- Folding handle that lifts a filter basket out of a pool cleaner.
- Datum: pivot axis at the basket's middle; y along the axis, x across it, z up.
- Pivot pins: 5.7 mm across, at both ends. The handle's arms go between a collar, at y = ±60.1, and ears, at ±69.3.
- A spring round each pin fills ±64.4 to ±68.8. One leg pushes the handle up from below, 20 mm from the pivot.
- Folded, it lies round one end of the basket, whose rim reaches x = 96.5. The casing's opening ends at x = 117.
- The basket's frame lies 10.1 mm below the axis; a closed lid lies 10.8 mm above.
- It must stop upright, at 90°.
- Load: 46 N, for 1.7 kg of basket and debris and 3 litres of water.
- Wet hands, pool water.
- 40,000 a year.

A hand must find it quickly and lift 46 N without tipping the basket. The handle is a U-shaped bail in injection-moulded ASA, with two slides for its pivot eyes.

- The crossbar lies 98 to 110 mm from the pivot, between the basket's rim and the casing.
- The bar is a channel 12 mm wide and 12 mm high, with walls of about 2.3 mm. Lifted at its middle it sees 46 x 125/4 = 1,440 N mm, or about 6 MPa.
- Each arm is a 2.8 mm web inside the spring, with a flange on top for the spring's leg to push against.
- The eyes narrow inward from 6.0 to 5.95 mm across, an easy fit on the pins.
- Past the pivot, each arm ends in a heel 10.1 mm long. Upright, the heel stands on the frame and stops the handle at 90°.
- A rib on the bar reaches up to the closed lid, which keeps the sprung handle folded.

The model, in OpenSCAD:

```openscad
// Basket handle. Folded; its pivot is the y axis.

$fn = 96;

DRAFT = 0.6;  // degrees, the least on faces along a pull, but for the short upright ones where the flanges are cut away at the pivot
PLATE_Z = 228.3;
BASKET_X = 105;
FRAME_HIGH = 205;
FRAME_T = 2.4;
BAIL_Z = 217.5;
BAIL_Y = 61;

reach = BASKET_X + 5;
out = BAIL_Y + 10;
heel = BAIL_Z - FRAME_HIGH - FRAME_T;

function lean(height, angle = DRAFT) = height * tan(angle);

// A block from z0 up to z1, which narrows by the draft toward z1.
module prism(x0, x1, y0, y1, z0, z1, draft = DRAFT) {
    w = x1 - x0;
    d = y1 - y0;
    inset = lean(z1 - z0, draft);
    translate([(x0 + x1) / 2, (y0 + y1) / 2, z0])
        linear_extrude(height = z1 - z0, scale = [1 - 2 * inset / w, 1 - 2 * inset / d])
            square([w, d], center = true);
}

// The same with upright edges of radius r at z0.
module round_prism(x0, x1, y0, y1, r, z0, z1, draft = DRAFT) {
    hull()
        for (x = [x0 + r, x1 - r], y = [y0 + r, y1 - r])
            translate([x, y, z0])
                cylinder(h = z1 - z0, r1 = r, r2 = r - lean(z1 - z0, draft));
}

module bail_eyes() {
    d = 6.05;
    length = 7;
    for (side = [1, -1])
        translate([0, side * (BAIL_Y + 5), 0])
            rotate([side * 90, 0, 0])
                cylinder(h = length, r1 = d / 2, r2 = d / 2 - lean(length));
}

// The handle seen along its pivot; raised, its heel stands on the upper frame.
module bail_side() {
    rotate([90, 0, 0])
        linear_extrude(height = 180, center = true)
            polygon([[-200, -6], [3, -6], [heel + 0.3, 2], [heel + 0.3, 20], [-200, 20]]);
}

module bow() {
    difference() {
        round_prism(-reach, heel + 0.08, -out, out, 3, -6, 6);

        // Opening between the arms
        round_prism(12 - reach, 20, -BAIL_Y, BAIL_Y, 3, -7, 7, -DRAFT);

        // Hollow under the grip
        prism(2.2 - reach, 9.6 - reach, 2.2 - out, out - 2.2, -7, 3.8);

        for (m = [0, 1])
            mirror([0, m, 0]) {
                // Below the flange of the arm
                prism(12 - reach, 20, BAIL_Y + 2.8, out + 3, -7, 3.8);
                // Flange cut away at the pivot
                prism(-9, 20, BAIL_Y + 2.75, out + 3, 3.5, 7, 0);
            }
    }
}

difference() {
    union() {
        intersection() {
            bow();
            bail_side();
        }
        // Rib on the grip
        translate([6 - reach, 0, 0])
            round_prism(-1.1, 1.1, -15, 15, 1, 5, PLATE_Z - BAIL_Z, 2);
    }
    bail_eyes();
}
```
